Container for 100 g of light-sensitive reagent powder; 1,000,000 a year. Heights are measured down from the sealing rim.

- Holds at least 185 ml brimful; mouth at least 32 mm clear.
- Cap thread: R3/45, 43.3 to 44.2 mm across, 4.23 mm pitch, single start, engaged down to 8.5 mm.
- A soft liner, 42 mm across, seals on the rim.
- The cap's tear-off band has four sprung flaps, ends on a 43 mm circle, 14.2 mm down. They open to 44.8 mm. The bottle must catch them within 0.6 mm of cap rise.
- The band's foot is 20.4 mm down, 44.8 mm inside and 49.2 mm outside. Once torn off, it must drop at least 1 mm.
- A 70 x 35 mm label wraps round the body.
- Carton cell 68 mm square; empty container up to 126 mm high and 180 g.
- Dried at 150 °C; closing torque 2.4 N m.
- Stands on a 10 degree slope.

Drying at 150 °C rules out the common bottle plastics, and the powder needs a light filter, so this is amber soda-lime glass. It is pressed and blown in a split mould, with the thread formed in the neck ring, then annealed.

A 60 mm body, 112.5 mm high with a 2.5 mm wall, holds about 221 ml and weighs about 145 g. The bore is 36 mm. The rim keeps a flat about 1.9 mm wide for the liner.

Below the thread, a locking bead 44.8 mm across just lets the opened flaps pass. Its underside is 13.7 mm below the rim, so the flaps meet it after 0.5 mm of rise, with 0.9 mm of overlap. Its upper side slopes, to push them outward at capping. The shoulder lies 2.3 mm under the band's inner edge, which leaves room for the drop.

The base is pushed up 2.4 mm, so the bottle stands on a ring reaching to 25 mm radius. The straight side gives the label about 75 mm of height.

The model, in CadQuery:

```python
"""Bottle. Heights run up from the plane it stands on; the sealing rim is at BOTTLE_H."""

import cadquery as cq
from math import cos, radians, tan

BODY_R = 30
BOTTLE_H = 112.5
HEEL_R = 5
SHOULDER_Z = 87
SHOULDER_R = 9
SHOULDER_SLOPE = 20
WALL = 2.5
BASE_T = 3.5
PUSH_UP = 2.4  # concave base
PUSH_UP_R = 80
STAND_R = 24  # inner edge of the standing ring
THREAD_D = 44
THREAD_Z = 104
THREAD_L = 6.5
NECK_R = 20.8
BORE_R = 18
LEAD_IN = 0.5
BEAD_R = 22.4
BEAD_LAND = 1
BEAD_H = 3.2
BEAD_EDGE_R = 0.5
LINER_T = 2
SQUEEZE = 0.6
CAP_H = 16
TOP_T = 2.2
GAP = 1.8  # from the cap's lower edge down to the tear-off band's top, where the flaps end
RISE = 0.5  # of the cap until the flaps meet the locking bead, which is before the liner leaves the rim
THREAD_R = THREAD_D / 2
THREAD_TOP = THREAD_Z + THREAD_L
ROOM_R = BODY_R - WALL
CEILING = CAP_H - TOP_T
LINER_Z = BOTTLE_H - SQUEEZE
CAP_Z = LINER_Z + LINER_T - CEILING
BEAD_Z = CAP_Z - GAP + RISE


def shoulder_z(r, depth=0):
    """Height of the shoulder's cone at radius r, so deep under its outside."""
    slope = radians(SHOULDER_SLOPE)
    return SHOULDER_Z + (BODY_R - r) * tan(slope) - depth / cos(slope)


BOTTLE_OUTSIDE = [
    (0, PUSH_UP), (STAND_R / 3, PUSH_UP, PUSH_UP_R), (STAND_R, 0, HEEL_R), (BODY_R, 0, HEEL_R),  # base
    (BODY_R, SHOULDER_Z, SHOULDER_R), (NECK_R, shoulder_z(NECK_R), WALL),  # shoulder
    (NECK_R, BEAD_Z, 0.6), (BEAD_R, BEAD_Z, BEAD_EDGE_R), (BEAD_R, BEAD_Z + BEAD_LAND, 1), (NECK_R, BEAD_Z + BEAD_H, 1),  # locking bead
    (NECK_R, THREAD_Z - 1, 1), (THREAD_R, THREAD_Z), (THREAD_R, THREAD_TOP),  # thread
    (NECK_R, THREAD_TOP + 0.2, 0.3), (NECK_R, BOTTLE_H, 0.4), (0, BOTTLE_H),  # sealing rim
]
BOTTLE_ROOM = [
    (0, PUSH_UP + BASE_T), (STAND_R / 3, PUSH_UP + BASE_T, PUSH_UP_R), (ROOM_R, BASE_T - 0.5, 3),
    (ROOM_R, shoulder_z(ROOM_R, WALL), SHOULDER_R - WALL), (BORE_R, shoulder_z(BORE_R, WALL), 2 * WALL),
    (BORE_R, BOTTLE_H - LEAD_IN), (BORE_R + 2 * LEAD_IN, BOTTLE_H + LEAD_IN), (0, BOTTLE_H + LEAD_IN),
]


def half_section(points):
    """A half section in the XZ plane, with its corners rounded."""
    section = cq.Sketch().polygon([point[:2] for point in points + points[:1]])
    for r, z, *corner in points:
        if corner:
            nearest = cq.selectors.NearestToPointSelector((r, z, 0))
            section = section.reset().vertices(nearest).fillet(corner[0])
    return cq.Workplane("XZ").placeSketch(section.reset())


room = half_section(BOTTLE_ROOM).revolve(360, (0, 0, 0), (0, 1, 0))
bottle = half_section(BOTTLE_OUTSIDE).revolve(360, (0, 0, 0), (0, 1, 0)).cut(room)

result = bottle
```
